Behind each side opening in a robot's nose and tail sits an ultrasonic sensor, and this bracket holds it up from the bumper. The sensor is a threaded M16 barrel with a 19 mm head in front and a nut 19 mm across flats behind. From the middle of the bracket's two M3 fixing points on the bumper's flat top, the sensor's axis is 48 mm up, level, looking straight ahead, and its head seats 14 mm forward. The fixing points are 9 mm either side of that middle, on a line turned 32 degrees from square; on the robot's other side it is turned the opposite way. A snagged lead may pull with 20 N. It gets splashed. With four on each robot, 400 a year are needed.

I want one bracket for both sides, so the foot gets four 3.4 mm holes, two for each direction of the 32 degree line. That avoids a left and a right part in the stores.

It is an L of 2 mm DC01 steel, laser cut, bent once and powder coated. The upright is 26 mm wide, because the sensor's nut measures 22 across its corners. It ends 12 mm above the sensor's axis, and the hole is 16.3 for the M16 barrel.

A 20 N pull at 48 mm bends the foot of the upright with 960 N mm. On a section of 26 x 2 that is 960 / 17.3 = 55 MPa, so it springs back and the sensor keeps its aim. The foot is 24 mm long and runs back under the sensor's barrel, with its holes clear of the bend.

The model, in CadQuery:

```python
"""Obstacle bracket. It stands on the bumper and holds an obstacle sensor behind a side opening of the shell; it has holes for either hand."""

import math
import cadquery as cq

CLEAR = {1.6: 1.8, 2: 2.4, 2.5: 2.9, 3: 3.4, 4: 4.5, 5: 5.5, 6: 6.6, 8: 9.0}
SENSOR_T = 2
SENSOR_SCREW_X = 9
PIT_YAW = 32
SONAR_D = 16
SONAR_Y = -14
SONAR_Z = 48
SONAR_BRACKET_W = 26


def polar(r, degrees):
    return r * math.cos(math.radians(degrees)), r * math.sin(math.radians(degrees))


SENSOR_SCREWS = [(s * SENSOR_SCREW_X, 0) for s in (-1, 1)]

top = SONAR_Z + SONAR_D / 2 + 4

bracket = (
    cq.Workplane("YZ")
    .polyline([
        (SONAR_Y, top),
        (SONAR_Y, 0),
        (10, 0),
        (10, SENSOR_T),
        (SONAR_Y + SENSOR_T, SENSOR_T),
        (SONAR_Y + SENSOR_T, top),
    ])
    .close()
    .extrude(SONAR_BRACKET_W / 2, both=True)
)

# the bend: inner radius SENSOR_T
bracket = bracket.edges("<Y and <Z").fillet(2 * SENSOR_T)
bracket = bracket.edges(
    cq.selectors.NearestToPointSelector((0, SONAR_Y + SENSOR_T, SENSOR_T))
).fillet(SENSOR_T)

bracket = bracket.cut(
    cq.Workplane("XZ", origin=(0, SONAR_Y, SONAR_Z))
    .circle((SONAR_D + 0.3) / 2)
    .extrude(-SENSOR_T)
)
bracket = bracket.cut(
    cq.Workplane("XY")
    .pushPoints([polar(x, s * PIT_YAW) for x, _ in SENSOR_SCREWS for s in (-1, 1)])
    .circle(CLEAR[3] / 2)
    .extrude(SENSOR_T)
)

result = bracket
```
